A servo tilts a spray lance through one pair of spur gears. Wanted is the gear on the servo, 200 a year.

- Datum: the servo's axis, at the foot of its output spline.
- Spline: 25 teeth, 5.9 mm over the tips and 5.3 mm at the roots, 3.4 mm long, with an M3 thread in its end.
- The wheel on the lance is aluminium: 40 teeth, module 1.25, 20° pressure angle, 6 mm wide. Its axis is 37.5 mm away and its teeth cover the first 6 mm from the datum.
- The servo stalls at 4.4 N m and holds about 1.4 N m for long.
- The lance swings through 45°, back and forth, so there should be little backlash.
- The gears are open to spray and get no regular grease.

At 37.5 mm between axes, a 40-tooth wheel of module 1.25 leaves 20 teeth for this gear. It is 6 mm wide, like the wheel, and is cut with 0.08 mm of backlash allowance.

I choose brass. It does not rust in the spray, runs against aluminium with little grease, and broaches cleanly for the fine spline. The blank is turned, broached and then hobbed. At stall the tooth force is 4.4/0.0125 = 352 N, about 146 MPa at the tooth's root; while it only holds the lance, it is a third of that.

The servo's spline is just 3.4 mm long, so the splined bore is 3.5 mm deep. Above it a 9 mm recess takes a washer and the head of the M3 screw. That brings the screw down to the spline's end, where a 6 mm one gets over 5 mm of thread, and the head stays within the gear's width.

The part in build123d (millimetres):

```python
"""Tilt pinion."""

import math
from build123d import *

MODULE = 1.25
PINION_TEETH = 20
GEAR_W = 6
BACKLASH = 0.08
SPLINE = (5.9, 5.3, 25, 12, 15.4)  # 25T servo spline: tips, roots, teeth, from, to
PINION_RECESS = 9
SPLINE_PLAY = 0.02
Z = Vector(0, 0, 1)
UP = (Align.CENTER, Align.CENTER, Align.MIN)
CUT = Mode.SUBTRACT
SIDES = (-1, 1)


def gear_outline(teeth):
    """Involute spur teeth, 20 degrees, with a tooth on +x."""
    pitch = MODULE * teeth / 2
    base, root, tip = pitch * math.cos(math.radians(20)), pitch - 1.25 * MODULE, pitch + MODULE

    def flank(radius, side, k):
        roll = [math.acos(base / max(r, base)) for r in (pitch, radius)]
        half = (math.pi * MODULE / 2 - BACKLASH) / (2 * pitch) + math.tan(roll[0]) - roll[0] - math.tan(roll[1]) + roll[1]
        return Vector(radius, 0).rotate(Axis.Z, 360 * k / teeth + side * math.degrees(half))

    radii = [max(base, root) + (tip - max(base, root)) * share for share in (0, 0.2, 0.55, 1)]
    edges = []
    for k in range(teeth):
        edges += [Edge.make_spline([flank(r, side, k) for r in radii]) for side in SIDES]
        edges += [Edge.make_line(flank(tip, -1, k), flank(tip, 1, k)), Edge.make_line(flank(root, 1, k), flank(root, -1, k + 1))]
        edges += [Edge.make_line(flank(root, side, k), flank(base, side, k)) for side in SIDES if root < base]
    return Face(Wire(edges))


def spline_points(play=0):
    return [Vector(SPLINE[k % 2] / 2 + play, 0).rotate(Axis.Z, 180 * k / SPLINE[2]) for k in range(2 * SPLINE[2])]


PINION_WEB = SPLINE[4] - SPLINE[3] + 0.1

with BuildPart() as pinion:
    extrude(gear_outline(PINION_TEETH), GEAR_W, dir=Z)
    with BuildSketch():
        Polygon(*spline_points(SPLINE_PLAY), align=None)
    extrude(amount=GEAR_W, mode=CUT)
    with Locations((0, 0, PINION_WEB)):
        Cylinder(PINION_RECESS / 2, GEAR_W, align=UP, mode=CUT)

result = pinion.part
```
